Two of these per toy, 200,000 a year, turn a shaft's rotation into steps. They sit on its two ends, 180° apart. Heights run outward from the face that meets a 4.8 mm bearing bush. The shaft, 2.5 mm hexagon steel, reaches 6.6 mm and must drive with 28 mN·m and be held endways. A link for the front leg, 2.2 mm thick with a 9.8 mm bore, runs from 0.2 to 2.4 mm and needs a 2 mm throw. The rear leg has a 4.2 mm hole from 8.4 to 11.4 mm and needs the same throw on the opposite side. Between them the crank passes a round window of about 9.7 mm in the toy's body, from 5.7 to 7.1 mm. Leaning on the toy loads the rear leg's hole with 37 N.

The shape is a stack of round steps that leaves the mould along the shaft. Acetal suits it, because link and leg both turn on it.

First comes a 9.6 mm eccentric, 2.7 mm high and 2 mm off centre, for the link. A pocket evens out its walls. A 12.6 mm web keeps the link on.

The leg's pin stands opposite, 4 mm thick and cored. The 37 N acts 1.7 mm from its root: 63 N·mm on 6.2 mm³ is 10 MPa.

Between web and pin, a 9.2 mm journal turns in the window with just under 0.3 mm round it. If the shaft gives further, the window backs the crank.

The blind hexagon bore is 2.44 mm across flats, a press fit on the bar. It bottoms at 6.6 mm, which fixes the end position without a gauge, and the flats hold the angle. They allow six positions, 60° apart, so the two cranks' pins must be turned to opposite sides before pressing.

CAD program (OpenSCAD, mm):

```openscad
// Crank. The pin carries the rear leg; the eccentric, opposite it, works the side link.
// The journal turns free in the trunk's window until a hand leans on the toy.

$fn = 96;
eps = 0.01;

DRAFT = 1;
RIB_DRAFT = 0.6;
FIT = 0.1;  // the pocket stops this far short of the web
RUN = 0.2;  // between mouldings that move
LEAD_IN = 0.3;  // chamfer of the pin's end
FUNNEL = 0.5;  // chamfer of the hexagon bore's mouth
LEG_Z = 23;
ARCH_Z = 18.7;
POST_PAD_H = 1;
THROW = 2;
CRANK_Z = 11.6;
CRANK_PIN_D = 4;
ECCENTRIC_D = 9.6;
ECCENTRIC_H = 2.7;
WEB_D = 12.6;
WEB_OFFSET = 1.3;
WEB_T = 1.3;
JOURNAL_D = 9.2;
CRANK_CORE_D = 1.5;
JOURNAL_END = ARCH_Z + POST_PAD_H;
PIN_END = LEG_Z - RUN;
HEX_PRESSED = 2.44;
SHAFT_END = 18.2;

web = ECCENTRIC_H + WEB_T;
journal = JOURNAL_END - CRANK_Z;
pin = PIN_END - CRANK_Z;

// A round boss or hole along Z, d across at its bottom. A positive draft narrows it upward.
module post(at, d, bottom, top, draft = 0) {
    translate([at[0], at[1], bottom])
        cylinder(h = top - bottom, r1 = d / 2, r2 = d / 2 - (top - bottom) * tan(draft));
}

// The crank pin, chamfered at its end.
module crank_pin() {
    tip = CRANK_PIN_D / 2 - (pin - journal) * tan(RIB_DRAFT);
    translate([THROW, 0, 0])
        rotate_extrude()
            polygon([
                [0, journal - eps],
                [CRANK_PIN_D / 2, journal - eps],
                [tip + LEAD_IN * sin(RIB_DRAFT), pin - LEAD_IN * cos(RIB_DRAFT)],
                [tip - LEAD_IN, pin],
                [0, pin]
            ]);
}

// Chamfers the mouth of a hole that runs up from z.
module lead_in(at, d, z, size = LEAD_IN) {
    translate([at[0], at[1], z - eps])
        cylinder(h = 2 * size + eps, r1 = d / 2 + size + eps, r2 = d / 2 - size);
}

// A prism along Z, with a corner on X unless it is turned.
module hexagon(across, bottom, top, turn = 0) {
    translate([0, 0, bottom])
        rotate(turn)
            cylinder(h = top - bottom, r = across / 2 / cos(30), $fn = 6);
}

difference() {
    union() {
        post([-THROW, 0], ECCENTRIC_D, 0, ECCENTRIC_H + eps);
        post([-WEB_OFFSET, 0], WEB_D, ECCENTRIC_H, web, DRAFT);
        post([0, 0], JOURNAL_D, web - eps, journal, RIB_DRAFT);
        crank_pin();
    }

    // a pocket evens out the eccentric's walls
    hull()
        for (y = [-1, 1] * (5.2 - 2.4) / 2)
            post([-THROW - 2, y], 2.4, -eps, ECCENTRIC_H - FIT, DRAFT);

    post([THROW, 0], CRANK_CORE_D, journal, pin + eps, -RIB_DRAFT);
    hexagon(HEX_PRESSED, -eps, SHAFT_END - CRANK_Z, turn = 30);
    lead_in([0, 0], HEX_PRESSED, 0, FUNNEL);
}
```
